An air motor hangs off the side of a gearbox on a hollow aluminium support: a tube 70 mm across with a 3 mm wall, between two flanges 100 mm square and 113 mm apart. Four stiffeners run along the tube, one facing the middle of each flange side, and this is one of them. Together they should make the tube at least half as stiff again in bending, so that motor and gearbox shafts stay in line. The motor and its mounting disc weigh 4.4 kg, centred about 185 mm from the gearbox, and the motor can stall at 16 N·m. M8 screws sit near the flange corners, 38 mm from both centre lines. The stiffener may not stand beyond the flanges, 15 mm outside the tube. That makes 80 pieces a year.

Stress is no concern, because the motor's weight bends the support with only about 8 N·m. Stiffness sets the size.

A strip 12 mm high and 6 mm thick has its middle 41 mm from the tube's axis. The pair lying in the plane of bending adds 2 × 72 × 41² = 242,000 mm⁴ to the tube's 355,000 mm⁴, nearly 70% more. Four strips give that in both directions.

At 12 mm high the strip ends 3 mm inside the flange edge. Midway along each side it is also well away from the corner screws, so a key still reaches them.

The length is 113 mm, the full distance between the flanges. The strip is 6061-T6, which welds to the aluminium tube, and is laser-cut as a plain rectangle. It needs no holes, bends or machining.

The model, in CadQuery:

```python
"""Lantern rib."""

import cadquery as cq

LANTERN_L = 133
LANTERN_T = 10
LANTERN_RIB = (12, 6)
LANTERN_SPAN = LANTERN_L - 2 * LANTERN_T

result = cq.Workplane("XY").box(LANTERN_SPAN, *LANTERN_RIB, centered=False)
```
